A small round circuit board has to be held centred on the steel tip of a fixed motor shaft, and insulated from it. The tip is 20 mm across, with a central hole 6 mm wide and 2 mm deep, two M2 threads 6.6 mm either side of the axis, and at 90° to them a wire groove 4.2 mm wide whose floor lies 6.7 mm out. The board is 19 mm across and 1 mm thick, with two 1.3 mm locating holes at 7.3 mm radius, 45° from the screws; five wires leave its underside over the groove. Its sensor chip stands 1.75 mm high and wants 1 to 1.5 mm of air to a magnet 5.5 mm above the tip. A bearing of 20 mm bore must slide over everything afterwards. Yearly need: 20,000.

Thickness follows from the magnet: 5.5 mm less the 1 mm board, the 1.75 mm chip and a 1.25 mm gap leaves 1.5 mm. PA6-GF30 insulates and stays stiff under the screws, and moulding gives the spigot and pegs in the same shot.

The disc is 19.4 mm across, so the bearing passes with 0.3 mm all round. Underneath, a 5.85 mm spigot enters the shaft's central hole and puts the disc on the axis. It is hollow, with a 1.5 mm wall like the disc's own, to avoid a sink mark under the chip. On top, two 1.2 mm pegs enter the board's holes and pass the centring on.

Two 2.2 mm holes let the board's screws run through into the shaft, so they clamp both. A notch 4.2 mm wide continues the shaft's groove and leaves the soldered wires free.

The model, in FreeCAD:

```python
"""Encoder disc. Insulates the board from the shaft's tip, and centres it there by a spigot and two pegs."""

import math
import FreeCAD as App
import Part
from FreeCAD import Vector

DRAFT = 1.5  # of cast and moulded walls
EDGE = 0.3
MOULD_FILLET = 0.5
MOULD_PLAY = 0.15
LEAD_GROOVE_W = 4.2
LEAD_GROOVE_X = -6.7
PILOT_D, PILOT_L = 6, 2
BOARD_T = 1
BOARD_SCREW_HOLE = 2.2
DISC_D = 19.4
DISC_T = 1.5
PEG_D = 1.2
PEG_R = 7.3
PEG_ANGLE = 135
ENCODER_SCREW_R = 6.6


def lean(depth, draft=DRAFT):
    return depth * math.tan(math.radians(draft))


def section(*corners):
    """Half a section through the axle, corners as (r, z)."""
    points = [Vector(r, 0, z) for r, z in corners]
    return Part.Face(Part.makePolygon(points + points[:1]))


def fillet_root(shape, r, radius):
    """Rounds the circular edge of radius r at z = 0."""
    edges = [e for e in shape.Edges if isinstance(e.Curve, Part.Circle)
             and abs(e.Curve.Radius - r) < 1e-4 and abs(e.CenterOfMass.z) < 1e-4]
    return shape.makeFillet(radius, edges)


def notch_outline(z):
    """The notch at height z, rounded at its inner corners and open past the rim."""
    grow = lean(z)
    back, front = LEAD_GROOVE_X - DISC_D / 2, LEAD_GROOVE_X + grow
    side, radius = LEAD_GROOVE_W / 2 + grow, MOULD_FILLET + grow
    x, y = front - radius, side - radius
    mid = radius * math.sqrt(0.5)
    a, b = Vector(back, -side, z), Vector(x, -side, z)
    c, d = Vector(front, -y, z), Vector(front, y, z)
    e, f = Vector(x, side, z), Vector(back, side, z)
    return Part.Wire([
        Part.LineSegment(a, b).toShape(),
        Part.Arc(b, Vector(x + mid, -y - mid, z), c).toShape(),
        Part.LineSegment(c, d).toShape(),
        Part.Arc(d, Vector(x + mid, y + mid, z), e).toShape(),
        Part.LineSegment(e, f).toShape(),
        Part.LineSegment(f, a).toShape(),
    ])


rim, pilot, end = DISC_D / 2, (PILOT_D - MOULD_PLAY) / 2, EDGE - PILOT_L
disc = section((0, 0), (pilot - DISC_T, 0), (pilot - DISC_T + lean(PILOT_L), end), (pilot - EDGE, end), (pilot, end + EDGE), (pilot, 0),
               (rim, 0), (rim - lean(DISC_T), DISC_T), (0, DISC_T)).revolve(Vector(0, 0, 0), Vector(0, 0, 1), 360)
disc = fillet_root(disc, pilot - DISC_T, MOULD_FILLET)
disc = fillet_root(disc, pilot, EDGE)

pegs = []
for angle in (PEG_ANGLE, PEG_ANGLE + 180):
    a = math.radians(angle)
    pegs.append(Part.makeCylinder(PEG_D / 2, BOARD_T + EDGE, Vector(PEG_R * math.cos(a), PEG_R * math.sin(a), DISC_T)))
disc = disc.multiFuse(pegs).removeSplitter()
top = DISC_T + BOARD_T + EDGE
disc = disc.makeChamfer(EDGE, [e for e in disc.Edges if abs(e.CenterOfMass.z - top) < 1e-4])

# holes for the screws, and a notch for the pigtail
for y in (ENCODER_SCREW_R, -ENCODER_SCREW_R):
    disc = disc.cut(Part.makeCone(BOARD_SCREW_HOLE / 2, BOARD_SCREW_HOLE / 2 + lean(DISC_T), DISC_T, Vector(0, y, 0)))
disc = disc.cut(Part.makeLoft([notch_outline(0), notch_outline(DISC_T)], True, True))

result = disc.removeSplitter()
Part.show(result)
```
